One side of a robot's wrist swings on this part in the forearm's fork. A drive shaft for the tool's rotation runs through its middle. Distances are from the wrist body's side face; outward is toward the fork.

- Wrist body: 32 mm bore, six M3 threads on a 41.5 circle. At the bore's mouth a 36 mm recess, 1.2 deep, holds a 1.5 mm O-ring, which this part's face squeezes.
- Swing bearing 6810: 50 bore, 7 wide, from 4 to 11 outward; its inner ring is tight.
- Drive shaft: 8 mm, in two 698 bearings (19 outside, 6 wide): one from 20 to 14 inward, where a gear sits against it, the other from 6 to 12 outward.
- A pulley starts at 12 with an 11 mm hub. Its 35 mm flange starts at 16, and must clear everything.
- Grease inside the wrist must not leak along the shaft; the seal is 8 × 16 × 5.
- Load across the swing axis: 1.6 kN, reversing.
- One per robot, 200 robots a year.

Three bearings and a seal share one axis here, with little metal between them. Turned C45 steel keeps press fits in thin sections, and most of the seats can be finished together.

Outside, a 32 mm spigot, 20 long, centres the part in the wrist. It has 0.04 mm of play, so friction under the screws must hold the reversing 1.6 kN. Six M3 screws of grade 12.9, tightened to 3 kN each, hold 6 × 3,000 × 0.12 = 2,160 N. Next comes the 50 mm bearing seat, then a 54 mm shoulder, 2 thick, that holds the inner ring. The load acts only 7.5 mm from the wrist's face: 1,600 × 0.0075 = 12 N m.

Inside, each end has a 19 mm bearing seat with 0.012 mm of interference. The 16 mm seal seat lies between them, next to the outer bearing, so both the gear room and the inner bearing stay on the grease side.

Six through holes carry the screws from outside. Their heads end level with the pulley's flange but start 18 mm from the axis, 0.5 mm outside it.

The part in build123d (millimetres):

```python
"""Trunnion. z runs outward along the swing axis from the wrist's centre; the wrist body's side face is at z = 45."""

import math
from typing import NamedTuple
from build123d import *

PITCH = {3: 0.5, 4: 0.7, 5: 0.8, 6: 1, 8: 1.25, 10: 1.5, 12: 1.75, 16: 1.5, 20: 1.5}
CLEARANCE = {3: 3.4, 4: 4.5, 5: 5.5, 6: 6.6, 8: 9, 10: 11}
FIT = 0.04  # off the diameter of every pilot and spigot
GRIP = 0.012  # the interference of a ball bearing's tight ring
LEAD = 0.6


class Holes(NamedTuple):
    """Like holes in one face, whose z points out of the metal. sink: a counterbore of that diameter, from that height down to the face."""
    face: Plane
    spots: list
    d: float
    depth: float
    kind: str = "drilled"
    sink: tuple = None


class Seat(NamedTuple):
    """A round machined recess, whose mouth lies on the face."""
    face: Plane
    d: float
    depth: float
    lead: float = LEAD


def ring(pcd, angles):
    """Places on a bolt circle: a number of them, evenly spaced, or their angles."""
    angles = [360 * (k + 0.5) / angles for k in range(angles)] if isinstance(angles, int) else angles
    return [(pcd / 2 * math.cos(math.radians(a)), pcd / 2 * math.sin(math.radians(a))) for a in angles]


def facing(way, x=0, y=0, z=0):
    """The face at x, y, z that looks that way; u is x on faces along y and z, and y on faces along x."""
    normal = Vector(*(int(way[0] + "1") * (way[1] == a) for a in "XYZ"))
    return Plane((x, y, z), (0, 1, 0) if way[1] == "X" else (1, 0, 0), normal)


BEARING_698 = (8, 19, 6)
CHEEK_PAD = 56
WRIST_PULLEY_AT = 57
WRIST_HALF = 45
GEAR_ROOM_D, GEAR_ROOM_FLOOR, MITRE_BACK = 32, -20, 25
CROSS_SEAL = (16, 45.5, 50.5)
CROSS_BORE = Seat(facing("+Y", y=WRIST_HALF), GEAR_ROOM_D, WRIST_HALF - GEAR_ROOM_FLOOR, 0)
TRUNNION_HOLES = Holes(CROSS_BORE.face, ring(41.5, 6), 3, 8, "tapped")
TRUNNION_END = 58
TRUNNION_OUT = [(15.4, MITRE_BACK), (16 - FIT / 2, MITRE_BACK + 0.6), (16 - FIT / 2, WRIST_HALF), (24.5, WRIST_HALF), ((50 + GRIP) / 2, WRIST_HALF + 0.5), ((50 + GRIP) / 2, CHEEK_PAD), (27, CHEEK_PAD), (27, TRUNNION_END)]
CROSS_SEAT = (BEARING_698[1] - GRIP) / 2
TRUNNION_IN = [(9.9, MITRE_BACK), (CROSS_SEAT, MITRE_BACK + 0.4), (CROSS_SEAT, MITRE_BACK + 6), (7, MITRE_BACK + 6), (7, CROSS_SEAL[1]), (CROSS_SEAL[0] / 2, CROSS_SEAL[1]),
               (CROSS_SEAL[0] / 2, CROSS_SEAL[2]), (CROSS_SEAL[0] / 2 + 0.3, WRIST_PULLEY_AT - 6), (CROSS_SEAT, WRIST_PULLEY_AT - 6), (CROSS_SEAT, TRUNNION_END - 0.4), (9.9, TRUNNION_END)]


def half_section(points, plane):
    with BuildSketch(Plane(plane.origin, plane.x_dir, -plane.y_dir)) as section:
        Polygon(*points, align=None)
    return section.sketch


def spin(points, plane=Plane.XY, mode=Mode.ADD):
    """Revolves an outline of (radius, height) about the plane's z axis."""
    revolve(half_section(points, plane), Axis(plane.origin, plane.z_dir), mode=mode)


def hole_section(holes):
    """Half of a hole's section. Blind holes are drilled deeper than their thread or fit, and end in the drill's point."""
    r, depth = holes.d / 2, holes.depth
    top = [(0, holes.sink[1]), (holes.sink[0] / 2, holes.sink[1]), (holes.sink[0] / 2, 0), (r, 0)] if holes.sink else [(0, 1), (r, 1)]
    if holes.kind == "tapped":
        core, floor = r - PITCH[holes.d] / 2, depth + 2 * PITCH[holes.d]
        return top + [(r, -depth), (core, -depth), (core, -floor), (0, -floor - 0.36 * core)]
    if holes.kind == "reamed":
        return top + [(r, -depth), (r - 0.1, -depth), (r - 0.1, -depth - 1), (0, -depth - 1 - 0.36 * (r - 0.1))]
    if holes.kind == "reamed to the point":
        return top + [(r, -depth), (r - 0.1, -depth), (0, -depth - 0.6 * (r - 0.1))]
    return top + ([(r, 0.6 * r - depth), (0, -depth)] if holes.kind == "blind" else [(r, -depth - 0.01), (0, -depth - 0.01)])


def drill(*groups):
    """Cuts groups of holes into the piece that is being built."""
    cutters = []
    for holes in groups:
        cutter = Solid.revolve(half_section(hole_section(holes), Plane.XY).face(), 360, Axis.Z)
        cutters += [holes.face.location * Pos(u, v) * cutter for u, v in holes.spots]
    add(cutters, mode=Mode.SUBTRACT)


TRUNNION_SCREW_HOLES = Holes(facing("+Z", z=TRUNNION_END), TRUNNION_HOLES.spots, CLEARANCE[3], TRUNNION_END - WRIST_HALF)

with BuildPart() as trunnion:
    spin(TRUNNION_OUT + TRUNNION_IN[::-1])
    drill(TRUNNION_SCREW_HOLES)

result = trunnion.part
```
